Servers hang on four upright rails in a 24U cabinet. Datum: cabinet centre line, the rail's front face and mid-height.

1. EIA-310-D: 24U of 44.45; 9.5 square holes, column 232.55 from centre; at least 225 kept clear.
2. The rail may stand on the base, 550 below, on a channel starting 232 out.
3. Depth members, 40 high, lie beyond 253.5 at both ends. M6 cage nuts in them are 12 behind the face, 530 above and below.
4. Room outward to 286, but only to 267 beyond 461 above or below, where panel latches sit.
5. A shelf upright may stand inside the 253.5 line from 24 behind the face.
6. Load: 2,210 N down; 250 N sideways at mid-height.
7. Hinder hot air passing forward beside the equipment.

Dry indoor use; 4,000 a year.

Weight goes straight down: the rail is 1,100 mm long and stands on the base, so its two screws only keep it upright. At the end holes about 53 mm² of section remains, and 2,210 N gives 42 MPa.

The sideways push is harder. Over 1,060 mm between screws it makes 66 N m. A plain angle with a 28 mm face and 23 mm web would reach at least 400 MPa. So behind the web the section steps 30 mm outward and turns back again, to 51 mm deep overall. I estimate 110 MPa, to be tested. The same wing bars part of the air's way forward.

The wing is 920 mm long where the latches need room, and its root stops 42 mm from each end to pass the members. The 23 mm web ends just before the shelf upright.

The rail is punched and folded from 1.9 mm DC01 steel and painted, with all 72 square holes made in the flat.

The part in CadQuery (millimetres):

```python
"""Mounting rail. X = 0 lies 253.5 outward of the cabinet's centre line, y = 0 is the front face and z = 0 is mid-height. It stands on the base. Between the members a wing steps outward: it takes the side load of a drawn-out unit and bars the way of hot air."""

import cadquery as cq

THICK = 1.9
CLEARANCE = {4: 4.5, 5: 5.5, 6: 6.6, 8: 9, 12: 13.5}
OPENING_H = 1100
ROOM_X = 507 / 2
MEMBER_H = 40
MEMBER_Z = (OPENING_H - MEMBER_H) / 2
UNIT, UNITS, UNIT_HOLES, COLUMNS, SQUARE, RAIL_GAP = 44.45, 24, 15.875, 465.1, 9.5, 451  # EIA-310-D, which asks for 450 at least between the rails
RAIL_SIDE = 51
RAIL_SCREW = 12
RAIL_WEB, RAIL_WING, RAIL_WING_L, RAIL_WING_END = 23, 30, 920, 12
GAP = 2
BOTH = (-1, 1)

step = RAIL_WEB - THICK
edge = RAIL_GAP / 2 - ROOM_X

# The section of a folded strip
near = [(edge, 0), (0, 0), (0, step), (RAIL_WING, step), (RAIL_WING, RAIL_SIDE)]
far = [(edge, THICK), (-THICK, THICK), (-THICK, RAIL_WEB), (RAIL_WING - THICK, RAIL_WEB), (RAIL_WING - THICK, RAIL_SIDE)]
part = cq.Workplane("XY").polyline(near + far[::-1]).close().extrude(OPENING_H / 2, both=True)

inside = [far[1], near[2], far[3]]
outside = [near[1], far[2], near[3]]
for corners, radius in ((inside, THICK), (outside, 2 * THICK)):
    for x, y in corners:
        part = part.edges("|Z").edges(cq.selectors.NearestToPointSelector((x, y, 0))).fillet(radius)

for (x, y), kept in (((RAIL_WING_END, 0), RAIL_WING_L), ((-THICK, step - THICK), OPENING_H - 2 * (MEMBER_H + GAP))):  # room for latches and members
    part = part.cut(
        cq.Workplane("XY")
        .pushPoints([(x, y, s * (OPENING_H + kept) / 4) for s in BOTH])
        .box(RAIL_SIDE, RAIL_SIDE, (OPENING_H - kept) / 2, centered=(False, False, True))
    )

squares = [
    (COLUMNS / 2 - ROOM_X, (i - (UNITS - 1) / 2) * UNIT + j * UNIT_HOLES)
    for i in range(UNITS)
    for j in (-1, 0, 1)
]
part = part.cut(
    cq.Workplane("XZ")
    .pushPoints(squares)
    .rect(SQUARE, SQUARE)  # EIA-310-D universal pitch, for cage nuts
    .extrude(-THICK)
)
part = part.cut(
    cq.Workplane("YZ")
    .pushPoints([(RAIL_SCREW, s * MEMBER_Z) for s in BOTH])
    .circle(CLEARANCE[6] / 2)
    .extrude(-THICK)
)

result = part
```
